This is the fixed lower hinge of a scissor lift that raises 1,000 kg racks, one on each side.

Datum is the hinge pin's axis. The foot stands on a machined seat 61 mm below it, 120 mm long and 42 mm wide, centred under the axis with its length square to the pin. The seat belongs to a steel bed 12 mm thick. The pin is 20 mm in diameter and made for a 40 mm wide part plus a 1 mm washer. It carries a link with an eye 38 mm across and 15 mm thick, which rises from 25 to 51 degrees.

Lifting an off-centre rack, the link pushes 16 kN horizontally, along the seat, and 4 kN down. If the drive runs onto the lower stop at its current limit, the link pulls 20 kN the other way, and 5 kN up. The hinge's place sets the lift's geometry, so it must return to the same spot after a repair. Other links pass 35 mm above the axis. Indoor use; 2,000 a year.

Here 20 kN acts 61 mm above the seat, so the part is a short post on a long foot. Cast in ductile iron, it needs machining only on its fitting faces and holes. The mould parts along the middle plane, with 1.5 degrees of draft each way.

The foot is 100 x 40 mm. Four M8 screws stand 78 x 24 mm apart. Tipping about the foot's end puts (20 × 61 + 5 × 50) / 89 / 2 = 8.3 kN on each of the two that hold it down. Two 8 mm dowels, 78 mm apart, fix the position. If screw friction is ignored they take 10 kN each, or 200 MPa in shear.

The post is 56 mm long. Just above the foot it sees 20 kN × 45 mm = 900 N m, or 43 MPa. A 16 mm slot holds the link between 12 mm ears, and its floor lies 21 mm below the axis, 2 mm clear of the eye. The ears end 18 mm above it.

The model, in CadQuery:

```python
"""Pivot clevis. The origin lies on the seat, 61 mm below the pin's axis; the pin runs along y."""

import cadquery as cq

SKIM = 1
FOOT_T = 14
LINK_EYE = 38
PIN_D = 20
CARRIAGE_H = 30
CLEVIS_PIN = 30
CLEVIS_L = 56
CLEVIS_W = 40
CLEVIS_SLOT = 16
EAR = 18
PIN_H = CARRIAGE_H + CLEVIS_PIN
PIVOT_L, PIVOT_DOWELS = 100, [(39, 0), (-39, 0)]
DOWEL_D = 8

CAST_DRAFT, CAST_STOCK, SPOT_FACE = 1.5, 2.5, 15


def cast_pedestal(foot, head, width, top):
    """A foot with an upright head, drafted both ways from a parting at y = 0."""
    x0, x1, z = foot / 2, head / 2, FOOT_T + 2
    return (
        cq.Workplane("XZ")
        .moveTo(x0, -CAST_STOCK)
        .lineTo(x0, z - 3)
        .tangentArcPoint((x0 - 3, z), relative=False)
        .lineTo(x1 + 3, z)
        .tangentArcPoint((x1, z + 3), relative=False)
        .lineTo(x1, top - 14)
        .tangentArcPoint((x1 - 14, top), relative=False)
        .lineTo(-x1 + 14, top)
        .tangentArcPoint((-x1, top - 14), relative=False)
        .lineTo(-x1, z + 3)
        .tangentArcPoint((-x1 - 3, z), relative=False)
        .lineTo(-x0 + 3, z)
        .tangentArcPoint((-x0, z - 3), relative=False)
        .lineTo(-x0, -CAST_STOCK)
        .close()
        .extrude(width / 2, both=True, taper=CAST_DRAFT)
    )


SLOT_DEPTH = EAR + LINK_EYE / 2 + 2

pin_z = PIN_H + SKIM
top = pin_z + EAR

# Pedestal, with its seat machined flat
seat_stock = (
    cq.Workplane("XY", origin=(0, 0, -2 * CAST_STOCK))
    .box(2 * PIVOT_L, 2 * CLEVIS_W, 2 * CAST_STOCK, centered=(True, True, False))
)
body = cast_pedestal(PIVOT_L, CLEVIS_L, CLEVIS_W, top).cut(seat_stock)

# Screw holes and their spot faces
screws = cq.Workplane("XY").rarray(78, 24, 2, 2).circle(9 / 2).extrude(top)
spot_faces = (
    cq.Workplane("XY", origin=(0, 0, FOOT_T))
    .rarray(78, 24, 2, 2)
    .circle(SPOT_FACE / 2)
    .extrude(top - FOOT_T)
)
body = body.cut(screws).cut(spot_faces)

# Fork slot with a chamfered mouth
mouth = [(CLEVIS_SLOT / 2, top - SLOT_DEPTH), (CLEVIS_SLOT / 2, top - 1), (CLEVIS_SLOT / 2 + 1, top)]
slot = (
    cq.Workplane("YZ")
    .polyline(mouth + [(-y, z) for y, z in mouth[::-1]])
    .close()
    .extrude(CLEVIS_L, both=True)
)
body = body.cut(slot)

# Pin hole, countersunk on the -y side
body = (
    body.copyWorkplane(cq.Workplane("XZ", origin=(0, -CLEVIS_W / 2, pin_z)))
    .cskHole(PIN_D, PIN_D + 1, 90)
)

# Dowel holes
dowels = cq.Workplane("XY").pushPoints(PIVOT_DOWELS).circle(DOWEL_D / 2).extrude(PIN_H)
result = body.cut(dowels)
```
